- One of two equal fingers that take HSK 32 tool holders out of shelves.
- Datum: midway between the jaw's two screws, on the jaw's outer face; y toward the holder, z along the holder's axis.
- Jaw: ground block, 12 along y and 12 along z, edges at its end chamfered 1.2. M3 threads at z = ±3.
- When gripping, the jaw's outer face is 14 mm from the gripper's middle plane. It opens 5.5 further.
- Holder: axis in that middle plane at y = 25. Flange Ø32 with a 60° groove, root Ø26.5, flanks meeting at Ø25.
- 70 N per jaw. The 2 kg holder must not slide out if the force drops to a weak spring's.
- A finger must go back to the same place when changed.
- Steel holders wear the contact faces. 2,400 a year.

A weak spring gives little friction, so the finger holds by form: a seat round the Ø32 flange and a rib in the groove. Pulled out past the tips, 20 N still needs about 11 N from each jaw, and along the axis, on the rib's 30° flanks, about 6. The rib has 0.1 mm radial play on its flanks, which lets the holder float about 0.06 mm either way along its axis, and 0.35 at its tip, so the flange and not the groove's root takes the grip.

The inner face stands 12 mm from the holder's axis. Opened, it is at 17.5, which clears the flange by 1.5.

A pocket 2 deep, open at the heel for the cutter, fits the jaw's flanks and bears on its end, so that the finger returns to its place without pins. Its corners are cut to radius 1, with a 2 mm cutter, and so clear the jaw's 1.2 chamfers. On corners of radius 1.75, from a larger cutter, the chamfers would jam about 0.4 mm short of the end, where the M3 screws, with 0.2 mm play in their 3.4 holes, miss their threads.

The finger is 9 thick, 20 high and 44 long. At the pocket's end, 7 mm thick, 70 N x 19 mm gives about 8 MPa; the thickness is there to leave 5 mm behind the deepest part of the seat. The tip tapers to 3 to get between holders. Milled 7075, hard anodised, resists the wear.

CAD program (CadQuery, mm):

```python
"""Finger. Its inner face lies on x = 0, so the brief's datum, on the jaw's outer face, is at x = 2."""

import math
import cadquery as cq

CLEARANCE = {2.5: 2.9, 3: 3.4, 4: 4.5, 5: 5.5, 8: 9}
RING_FIT = 0.01
JAW = (8, 12, 12)
JAW_X = 9.5
JAW_SCREWS = ((-3, 0), (3, 0))
JAW_SEAT = 2
JAW_SPARE = 0.5
HOLDER_D, HOLDER_GROOVE_ROOT, HOLDER_GROOVE_APEX, HOLDER_GROOVE_ANGLE = 32, 26.5, 25, 60
RIB_TIP_PLAY, RIB_FLANK_PLAY = 0.35, 0.1  # radial
FINGER, FINGER_TAPER, GRIP_REACH = (9, 20, 44), (6, 12), 25  # from the screws to the holder's axis

FINGER_HEEL = JAW[2] / 2
HOLDER_AXIS = (JAW_SEAT - JAW_X - JAW_SPARE - JAW[0] / 2, GRIP_REACH)
RIB_FLANK = [(r, (r - HOLDER_GROOVE_APEX / 2 - RIB_FLANK_PLAY) * math.tan(math.radians(HOLDER_GROOVE_ANGLE / 2))) for r in (HOLDER_D / 2, HOLDER_GROOVE_ROOT / 2 + RIB_TIP_PLAY)]

thick, heel = FINGER[0], 1 - FINGER_HEEL
tip = heel + FINGER[2]
finger = (
    cq.Workplane("XY")
    .polyline([(0, heel), (thick, heel), (thick, tip - FINGER_TAPER[1]), (thick - FINGER_TAPER[0], tip), (0, tip)])
    .close()
    .extrude(FINGER[1] / 2, both=True)
    .edges("|Z")
    .fillet(1)
)

# the holder's flanges and the groove between them, which leaves the rib
upper = [*RIB_FLANK[::-1], (HOLDER_D / 2, FINGER[1]), (0, FINGER[1])]
lower = [(r, -z) for r, z in upper[::-1]]
holder = (
    cq.Workplane("XZ", origin=(*HOLDER_AXIS, 0))
    .polyline(lower + upper)
    .close()
    .revolve(360, (0, 0), (0, 1))
)

# open at the heel; its corners clear the jaw's 1.2 chamfers
pocket = (
    cq.Workplane("YZ")
    .center(-2, 0)
    .rect(JAW[2] + 4, JAW[1] + RING_FIT)
    .extrude(JAW_SEAT)
    .edges("|X")
    .fillet(1)
)

holes = (
    cq.Workplane("YZ")
    .pushPoints([(y, x) for x, y in JAW_SCREWS])
    .circle(CLEARANCE[3] / 2)
    .extrude(FINGER[0] + 0.5)
)

result = finger.cut(holder).cut(pocket).cut(holes)
```
